Design the front half of a guide robot's flared skirt. It hides electronics and a mast, and comes off for service. Heights are from the floor, in mm.
- It meets a back half on the upright plane through the robot's axis. The back half is round, with radius 241 at height 236, 178 at 358, 115 at 494 and 92 at 610.
- Below 236 a scanner looks out all round; keep that clear.
- A steel floor of radius 229, with a foam edge, steadies the hem at height 238.
- At the knee a band closes the top. Seen from the front its lower edge is a V, from 498 at the centre (corner radius 30) to 616 at 77 to each side.
- Ribs will be bonded inside along both seams, and carry it.
- Knocks of 50 N; wiped daily.
- 80 a year, with little money for tooling.

With 80 a year and little tooling money, I vacuum form this half in ABS over one former. An injection mould of this size would cost far too much for each skirt.

The shape suits forming. Split on the axis, the half pulls straight off forward. The wall is 3 mm, which makes the piece about 0.6 kg. The ribs stiffen its two free edges and the foam steadies the hem, so the skin needs no ribs of its own.

I leave out all holes. Screws would show on the front, and the bonded ribs can take them from elsewhere. That leaves only trimming: the hem at height 236, the seam edges 0.2 mm short of the axis plane so that the halves meet with a 0.4 mm gap, and the V at the knee. With its point rounded, the V leaves the top edge at about 523 at the centre. Paint gives a smooth face for wiping.

The model, in build123d:

```python
"""Skirt front."""

import functools
import math
from bisect import bisect
from build123d import *

SUB = Mode.SUBTRACT
FRONT = -1


def centred(*rows):
    """Rows (z, half width, front, back, fullness) of a body on the centre line."""
    return tuple((z, -w, w, y0, y1, n) for z, w, y0, y1, n in rows)


def circular(*rows):
    """Rows (z, radius) of a round body."""
    return centred(*((z, r, -r, r, 2) for z, r in rows))


def polar(radius, angle):
    return radius * math.cos(math.radians(angle)), radius * math.sin(math.radians(angle))


def tan(angle):
    return math.tan(math.radians(angle))


FORMED_WALL = 3
SEAM = 0.4
EDGE_LEAN = 3
HEM_Z = 236
FLARE = ((216, 251), (236, 241), (290, 212), (358, 178), (426, 144), (494, 115), (563, 96), (610, 92))
SKIRT = circular(*FLARE, (660, 92))
KNEE_LOWER = ((0, 498, 30), (77, 616, 30), (260, 616, 0))


def facing(y, way):
    """The upright plane at y whose normal points to the front (-1) or the back (1)."""
    return Plane((0, y, 0), x_dir=(1, 0, 0), z_dir=(0, way, 0))


def row_at(rows, z):
    """The row at any height, on curves that pass through the rows and never overshoot them."""
    k = min(max(bisect([r[0] for r in rows], z) - 1, 0), len(rows) - 2)
    h = rows[k + 1][0] - rows[k][0]
    t = min(max((z - rows[k][0]) / h, 0), 1)

    def slope(j, i):
        a, b = ((rows[m + 1][i] - rows[m][i]) / (rows[m + 1][0] - rows[m][0]) for m in (max(j - 1, 0), min(j, len(rows) - 2)))
        return 2 * a * b / (a + b) if a * b > 0 else 0

    return [(1 + 2 * t) * (1 - t) ** 2 * rows[k][i] + t * (1 - t) ** 2 * h * slope(k, i) + t * t * (3 - 2 * t) * rows[k + 1][i] + t * t * (t - 1) * h * slope(k + 1, i) for i in range(1, 6)]


def inset(rows, z, wall):
    """The row of the surface that lies a wall inside the skin (outside, if negative)."""
    ring = [(row_at(rows, z + rise), run) for run, rise in (polar(wall, a) for a in range(-90, 91, 3))]
    low, high = (max, min) if wall > 0 else (min, max)
    return low(r[0] + w for r, w in ring), high(r[1] - w for r, w in ring), low(r[2] + w for r, w in ring), high(r[3] - w for r, w in ring), row_at(rows, z)[4]


def parting(side, y=0):
    return facing(y + side * SEAM / 2, side)


def edge_region(line, way=1, lift=0):
    """All above (1) or below (-1) an edge, as seen from the front."""
    marks = [(-x, z + lift, r) for x, z, r in reversed(line) if x] + [(x, z + lift, r) for x, z, r in line]
    far = line[0][1] + way * 450
    with BuildSketch() as region:
        with BuildLine():
            Polyline(*[m[:2] for m in marks], (marks[-1][0], far), (marks[0][0], far), close=True)
        make_face()
        for x, z, r in marks:
            if r:
                fillet(region.vertices().sort_by_distance((x, z, 0))[0], r)
    return region.sketch


def beyond(line, way, lift=0, side=0):
    """The solid above or below an edge. With a side, it leans into that half."""
    ray = Vector(0, side or 1, -way * tan(EDGE_LEAN) * abs(side))
    face = (Plane.XZ * edge_region(line, way, lift)).face().moved(Location(-300 * ray))
    return Solid.extrude(face, 600 * ray)


@functools.cache
def skirt_form(wall=0):
    """The round body that lies a wall inside the skirt's skin."""
    low, high = SKIRT[0][0] + 8 - wall / 2, SKIRT[-1][0] - 8 + wall / 2
    with BuildPart() as form:
        with BuildSketch(Plane.XZ):
            with BuildLine():
                flare = Spline([(inset(SKIRT, z, wall)[1], z) for z in (low + (high - low) * k / 24 for k in range(25))])
                Polyline(flare @ 1, (0, high), (0, low), flare @ 0)
            make_face()
        revolve(axis=Axis.Z)
    return form.part


side = FRONT

with BuildPart() as skirt:
    add(skirt_form())
    add(skirt_form(FORMED_WALL), mode=SUB)
    split(bisect_by=parting(side))
    split(bisect_by=Plane.XY.offset(HEM_Z))
    add(beyond(KNEE_LOWER, 1), mode=SUB)

result = skirt.part
```
